- Closes one side of a robot's shoulder. Two per arm, 1200 a year: one over a belt drive, the other over wiring.
- Datum: the cast rim's plane, with the origin on the pivot axis and u toward the motor.
- The rim follows two rounds of 78 mm radius, 144 mm apart, joined by a waist of 170 mm radius.
- M4 threads in the metal at u 0 and 144, 66 mm to either side of the centreline.
- Belt side: pulleys of 90 and 52 mm diameter at u 0 and 144 reach 19.5 mm above the rim.
- Wiring side: the harness reaches about 16 mm above the rim.
- A foam seal lies on the rim and must end up 1 mm thick.
- IP40, indoors; occasional knocks, no working load. It comes off for belt changes.

Both sides have the same rim, and the outline is symmetrical about its centreline. One moulding therefore serves left and right, and 1200 a year pay for a single two-plate tool. ABS V0 gives a tough, flame-retardant shell.

The wall is 2.5 mm and the cover 22 mm high. With the 1 mm seal, the inside roof stands 20.5 mm above the metal, which clears the pulleys by 1 mm. The sides lean 3° to leave the tool, and the outer edge is rounded to 12 mm.

Each screw head sinks into a well. The tube under it passes through the seal and stands on the metal, so tightening the screw sets the 1 mm gap and cannot crush the foam further.

A flat land, 7 mm wide and 2 mm high, on the rounded end gives the gate a clean place to be cut off.

The model, in build123d:

```python
"""Shoulder cover. z = 0 is the cover's own edge, 1 mm above the cast rim; x runs along u."""

import math
from collections import namedtuple
from build123d import *

GASKET = 1
FOOT_HOLE = 13.5
Ear = namedtuple("Ear", "r length waist lean screws rim height edge seat")
SHOULDER_EAR = Ear(78, 144, 170, 35, [(0, -66), (0, 66), (144, -66), (144, 66)], 6, 22, 12, 17)
COVER_WALL = 2.5
GATE_WIDE, GATE_HIGH = 7, 2  # flat land on a cover's rim where the gate is cut off
UP = Location()


def rounded_wire(points, radii):
    """A closed polygon in the plane z = 0 with a radius at each corner, as far as its sides allow."""
    points = [Vector(*p) for p in points]
    radii = radii if isinstance(radii, (list, tuple)) else [radii] * len(points)
    turns = []
    for k, (corner, r) in enumerate(zip(points, radii)):
        if not r:
            turns.append((corner,) * 3)
            continue
        after = (k + 1) % len(points)
        back, on = points[k - 1] - corner, points[after] - corner
        half = math.radians(back.get_angle(on)) / 2
        reach = min(r / math.tan(half), back.length * (0.48 if radii[k - 1] else 0.95), on.length * (0.48 if radii[after] else 0.95))
        inward = (back.normalized() + on.normalized()).normalized() * (reach * math.tan(half) * (1 / math.sin(half) - 1))
        turns.append((corner + back.normalized() * reach, corner + inward, corner + on.normalized() * reach))
    edges = []
    for turn, following, r in zip(turns, turns[1:] + turns[:1], radii):
        edges += [Edge.make_three_point_arc(*turn)] if r else []
        edges.append(Edge.make_line(turn[2], following[0]))
    return Wire(edges)


def rounded(points, radii=0):
    face = Face(rounded_wire(points, radii))
    return face if face.normal_at().Z > 0 else -face


def oblong(size, r, centre=(0, 0)):
    with BuildSketch() as sketch:
        with Locations(centre):
            if 2 * r == size[0]:
                SlotOverall(size[1], size[0], rotation=90)
            elif r:
                RectangleRounded(*size, r)
            else:
                Rectangle(*size)
    return sketch.face()


def ear_outline(ear, grow=0):
    r, waist, middle = ear.r + grow, ear.waist - grow, ear.length / 2
    rise = math.sqrt((r + waist) ** 2 - middle**2)
    u, v = middle * r / (r + waist), rise * r / (r + waist)
    with BuildSketch() as sketch:
        with BuildLine():
            ThreePointArc((u, v), (-r, 0), (u, -v))
            ThreePointArc((u, -v), (middle, waist - rise), (ear.length - u, -v))
            ThreePointArc((ear.length - u, -v), (ear.length + r, 0), (ear.length - u, v))
            ThreePointArc((ear.length - u, v), (middle, rise - waist), (u, v))
        make_face()
    return sketch.face()


def prism(face, start, end, at=UP, taper=0):
    """The face drawn from level start to level end of a frame, narrowing by taper."""
    face = Pos(0, 0, start) * face
    way = Vector(0, 0, end - start)
    return at * (Solid.extrude_taper(face if end > start else -face, way, taper) if taper else Solid.extrude(face, way))


def clearance(size):
    return {3: 3.4, 4: 4.5, 5: 5.5, 6: 6.6, 8: 9, 10: 11, 12: FOOT_HOLE}[size]


def spun(points):
    """The solid that a half section (radius, z) sweeps round z."""
    with BuildPart() as solid:
        with BuildSketch(Plane.XZ):
            add(rounded(points))
        revolve(axis=Axis.Z)
    return solid.part.solid()


def ear_gate(ear):
    return ear.length + ear.r, 0


def off_rim(edge):
    return edge.center().Z > 1


def tube_radius(size, wall):
    return clearance(size) / 2 + wall - 0.5


def with_screw_wells(outside, room, screws, size, seat, wall, gate, root=0):
    """Sinks a well for each screw's head into the outside. The tube under it reaches through the gasket and stands on the metal.
    root: the radius with which a well joins the inside of the wall."""
    well, hole, lean = size + 0.4, clearance(size) / 2, math.tan(math.radians(1.5))
    tube, step = tube_radius(size, wall), seat - wall
    foot = spun([(0, -GASKET), (tube - GASKET * lean, -GASKET), (tube, 0), (0, 0)])
    boss = spun([(0, 0), (tube, 0), (tube + step * lean, step), (well + wall - 0.5, step), (well + wall - 0.5 + 60 * lean, step + 60), (0, step + 60)])
    with BuildPart() as cavity_side:
        add(outside)
        add(prism(oblong((1.5, GATE_WIDE), 0, (gate[0] - math.copysign(0.75, gate[0]), gate[1])), 0, GATE_HIGH))
        with Locations(*screws):
            add(spun([(0, seat), (well, seat), (well + 60 * lean, seat + 60), (0, seat + 60)]), mode=Mode.SUBTRACT)
            add(foot)
    with BuildPart() as core_side:
        add(room)
        for spot in screws:
            add(Pos(*spot) * boss, mode=Mode.SUBTRACT)
            if root:
                fillet(core_side.edges(Select.NEW).filter_by(off_rim), root)
        box = outside.bounding_box()
        add(prism(oblong((box.size.X + 4, box.size.Y + 4), 0, (box.center().X, box.center().Y)), -3, 0))
        with Locations(*screws):
            add(foot, mode=Mode.SUBTRACT)
            add(spun([(0, -2), (hole + (seat + 3) * lean, -2), (hole, seat + 1), (0, seat + 1)]))
    return cavity_side.part, core_side.part


def cushion(face, height, edge):
    with BuildPart() as solid:
        extrude(face, height, taper=3)
        fillet(solid.edges().group_by(Axis.Z)[-1], edge)
    return solid.part


def ear_cover_forms(ear):
    outside = cushion(ear_outline(ear), ear.height, ear.edge)
    room = cushion(ear_outline(ear, -COVER_WALL), ear.height - COVER_WALL, ear.edge - COVER_WALL)
    return with_screw_wells(outside, room, ear.screws, 4, ear.seat, COVER_WALL, ear_gate(ear))


forms = ear_cover_forms(SHOULDER_EAR)

with BuildPart() as cover:
    add(forms[0])
    add(forms[1], mode=Mode.SUBTRACT)

result = cover.part
```
